Mains coil of a 3 VA transformer, wound on one section of a plastic former.

- The former's tube is 16.4 mm square with 1 mm corner radii. The section is 8.05 mm long between flanges that rise 5.2 mm above the tube.
- Over the coil comes 0.2 mm of tape, and at least 0.3 mm of flange must still show above it.
- Supply 220 V at 50 Hz, about 20 mA at full load.
- The core has 188 mm² of iron and may run at up to 1.4 T.
- Current density at most 5 A/mm²; coil temperature about 85 °C.
- Resin fills the coil afterwards.
- Yearly need: 50,000.

Flux sets the turns: 220 / (4.44 x 50 x 0.000188 x 1.4) gives at least 3,765, and I wind 3,800.

The wire is enamelled copper of 0.08 mm, with 0.0050 mm² of section. At 20 mA that is 4.0 A/mm². Thicker wire would lower the resistance, but the room is nearly used up. The coil fills the section's whole 8.05 mm and builds up 4.6 mm, a ring of 37 mm² in section. Bare copper takes 19 mm² of it, and enamel and the gaps between round wires take the rest.

At 4.6 mm the coil stops 0.6 mm below the flange rims. The tape takes 0.2 mm and leaves 0.4 mm showing. The corners grow from the tube's 1 mm radius to 5.6 mm outside, as the wire lays itself.

The model, in OpenSCAD:

```openscad
// Primary winding.

$fn = 96;

LEG = 7;
WINDOW = 3 * LEG;
TUBE = 16.4;
TUBE_R = 1;
BOBBIN_L = WINDOW - 0.4;
FLANGE_T = 1;
DIVIDER_T = 2.5;  // over 3.2 of sealed creepage from primary to secondary
BUILD = 4.6;
COIL_L = (BOBBIN_L - DIVIDER_T) / 2 - FLANGE_T;
start = 0;
end = BUILD;

module rounded_square(size, r) {
    offset(r = r)
        square(size - 2 * r, center = true);
}

module ring() {
    rotate([90, 0, 0])
        linear_extrude(height = COIL_L, center = true)
            difference() {
                rounded_square(TUBE + 2 * end, TUBE_R + end);
                rounded_square(TUBE + 2 * start, TUBE_R + start);
            }
}

ring();
```
